Two equal pinions mesh with the large gear that swings an X-ray C-arm round the patient. One belongs to the drive, the other to a safety brake. Distances run along the shaft from the reducer's flange.

- Gear: 84 teeth, module 3, 20°, with its face from 40 to 80 mm. The shafts are 157.5 mm apart.
- Shaft: 32 mm across up to 80 mm, with a key 10 mm wide from 20 to 78 mm.
- The mounting plate ends at 15 mm. A needle bearing starts at 88 mm.
- A stop finger turns with the gear. Between 20 and 34 mm it passes 28.6 mm from the pinion's axis.
- Peak torque at the gear is 1,600 N m, at up to 9 rpm, in both directions.
- The pinion must not creep along its shaft.
- 600 a year.

The shaft distance and module leave 21 teeth, a ratio of 4. The peak at the pinion is then 400 N m, or 12.7 kN at the teeth. Over the gear's 40 mm face the root stress is about 12,700 / (40 × 3 × 0.33) = 320 MPa. That calls for heat-treated 42CrMo4, hobbed and then induction-hardened on the teeth.

The teeth run from 36 to 82 mm, so they cover the gear's face with a little over at each end. They can't start much earlier: their tips reach 34.5 mm and would strike the finger. From 20 to 36 mm there is only a hub 52 mm across, which the finger clears by 2.6 mm.

The keyway is broached through the bore. At its corners 7.8 mm of steel remain below the tooth roots. An M6 set screw in the hub, a quarter turn from the key, stops the pinion from creeping.

CAD program (CadQuery, mm):

```python
"""Propeller pinion."""

from math import acos, cos, pi, radians, sin, tan
import cadquery as cq

MODULE = 3
PINION_TEETH = 21
BACKLASH = 0.15
PINION_Z, PINION_HUB = (20, 36, 82), 52  # hub, teeth and end, from the reducer's flange
SHAFT, KEY = 32, 10


def spur(teeth, module=MODULE):
    """An involute gear's section at 20 degrees, with a tooth on +x."""
    pitch, pressure = module * teeth / 2, radians(20)
    base, root, tip = pitch * cos(pressure), pitch - 1.25 * module, pitch + module
    involute = lambda r: tan(acos(min(base / r, 1))) - acos(min(base / r, 1))
    half = lambda r: (pi * module / 2 - BACKLASH) / (2 * pitch) + involute(pitch) - involute(r)
    spot = lambda r, a: (r * cos(a), r * sin(a))
    low = max(base, root)
    middle = (low + tip) / 2
    section = cq.Workplane("XY", origin=(0, 0, PINION_Z[1])).moveTo(*spot(root, -half(low)))
    for a in (2 * pi * k / teeth for k in range(teeth)):
        if low > root:
            section = section.lineTo(*spot(low, a - half(low)))
        section = (
            section
            .threePointArc(spot(middle, a - half(middle)), spot(tip, a - half(tip)))
            .threePointArc(spot(tip, a), spot(tip, a + half(tip)))
            .threePointArc(spot(middle, a + half(middle)), spot(low, a + half(low)))
        )
        if low > root:
            section = section.lineTo(*spot(root, a + half(low)))
        section = section.threePointArc(spot(root, a + pi / teeth), spot(root, a + 2 * pi / teeth - half(low)))
    return section.close()


keyway_reach = SHAFT / 2 + 0.3 * KEY + 0.3
length = PINION_Z[2] - PINION_Z[0]

teeth = spur(PINION_TEETH).extrude(PINION_Z[2] - PINION_Z[1])
hub = cq.Workplane("XY", origin=(0, 0, PINION_Z[0])).circle(PINION_HUB / 2).extrude(PINION_Z[1] - PINION_Z[0])
bore = cq.Workplane("XY", origin=(0, 0, PINION_Z[0])).circle(SHAFT / 2).extrude(length)
# keyway to DIN 6885
keyway = cq.Workplane("XY", origin=(0, 0, PINION_Z[0])).box(keyway_reach, KEY, length, centered=(False, True, False))
cross_hole = cq.Workplane("XZ", origin=(0, 0, sum(PINION_Z[:2]) / 2)).circle(6 / 2).extrude(PINION_HUB)

result = teeth.union(hub).cut(bore).cut(keyway).cut(cross_hole)
```
